A small underwater vehicle is trimmed level by weights low in its frame. Design the plate that carries them and ties the two side plates together.

Datum: the plate's centre; x across, y to the bow.

- Side plates, 10 mm thick: inner faces at x ±130, with pockets 3 mm deep, 140.5 mm long and 10.5 mm high. Their 4.5 mm holes for M4 x 25 screws lie at y ±50, at mid-height.
- Three steel bars, 25 x 25 x 120 mm, 0.6 kg each, lie on top along y. Each has two M4 threads underneath, 60 mm apart. Their middle is at y 10, and they must slide 15 mm each way.
- Four 60 g weights, 25 mm wide and 12 mm long, each with one M4 thread, should slide at least 90 mm along y.
- A 1 kg load may hang from the plate. Jerks reach 3 g, so allow 90 N in all.
- The vehicle also moves up and down, so drag counts.
- Fresh water; two plates a year.

Weights that slide need slots, and the pockets ask for a plate 266 x 140 x 10 mm. Routed HDPE gives both in one setting and doesn't corrode.

Six slots, 4.5 mm wide, take the bars' screws at x -28, 0 and 28, which leaves 3 mm between bars. Each slot gives 30 mm of travel. Two more at x ±63, 110 mm between their end centres, hold two small weights each and give each of them 98 mm.

Those long slots make the weakest section: only 25.5 mm of the width is left. With 45 N at each end the moment there is 3.2 N m and the stress 7.4 MPa, against about 25 MPa yield.

Outboard, two windows of 24 x 100 mm take 13% off the area that is dragged up and down.

The ends are drilled for M4 screws at y ±50. They pull on steel cross nuts in 8 mm holes at x ±120, because HDPE would not hold a thread.

The part in build123d (millimetres):

```python
"""Bottom plate. Ballast and trim weights slide fore and aft in its slots.

The origin is the centre of its underside, 5 mm below the brief's datum.
"""

import math
from build123d import *

CLEAR = {2.2: 2.6, 2.5: 2.7, 2.9: 3.2, 3: 3.4, 4: 4.5, 4.2: 4.5, 5: 5.5}
PORT, STARBOARD = -1, 1
SIDES = (PORT, STARBOARD)
PLATE, SIDE_IN = 10, 130
HOUSING = 3
HOUSED = SIDE_IN + HOUSING
WINDOW_R = 10
CROSS_NUT_D = 8
CROSS_NUT_X = 120
EDGE_HOLE_END = 113
BOTTOM_L = 140
BOTTOM_SCREW_GAP = 100
BOTTOM_WINDOW, BOTTOM_WINDOW_X = (24, 100), (-98, 98)
BALLAST_X = (-28, 0, 28)
BALLAST_Y = 10
BALLAST_HOLE_GAP, BALLAST_SHIFT = 60, 15  # the bars slide 15 fore and aft, for 3 degrees of pitch each way
TRIM_X = (-63, 63)
TRIM_SHIFT = 55
DOWN = (Align.CENTER, Align.CENTER, Align.MAX)


def blind_hole(d, depth):
    Cylinder(d / 2, depth, align=DOWN, mode=Mode.SUBTRACT)


def corners(size, at=(0, 0)):
    return [(at[0] + i * size[0] / 2, at[1] + j * size[1] / 2) for i in SIDES for j in SIDES]


def facing(origin, z_dir, x_dir=None):
    return Plane(origin, x_dir=x_dir, z_dir=z_dir).location


BALLAST_HOLES = [(x, BALLAST_Y + s * BALLAST_HOLE_GAP / 2) for x in BALLAST_X for s in SIDES]
BOTTOM_EDGE_HOLES = [(*p, PLATE / 2) for p in corners((2 * HOUSED, BOTTOM_SCREW_GAP))]


def cross_nut_holes(mouths):
    """For each screw a hole in the edge, and one through the plate for its nut."""
    for x, y, z in mouths:
        with Locations((math.copysign(CROSS_NUT_X, x), y)):
            Hole(CROSS_NUT_D / 2)
        with Locations(facing((x, y, z), (x, 0, 0))):
            blind_hole(CLEAR[4], abs(x) - EDGE_HOLE_END)


with BuildPart() as plate:
    with BuildSketch():
        Rectangle(2 * HOUSED, BOTTOM_L)
        with Locations(*((x, 0) for x in BOTTOM_WINDOW_X)):
            RectangleRounded(*BOTTOM_WINDOW, WINDOW_R, mode=Mode.SUBTRACT)
        with Locations(*BALLAST_HOLES):
            SlotCenterToCenter(2 * BALLAST_SHIFT, CLEAR[4], rotation=90, mode=Mode.SUBTRACT)
        with Locations(*((x, 0) for x in TRIM_X)):
            SlotCenterToCenter(2 * TRIM_SHIFT, CLEAR[4], rotation=90, mode=Mode.SUBTRACT)
    extrude(amount=PLATE)
    cross_nut_holes(BOTTOM_EDGE_HOLES)

result = plate.part
```
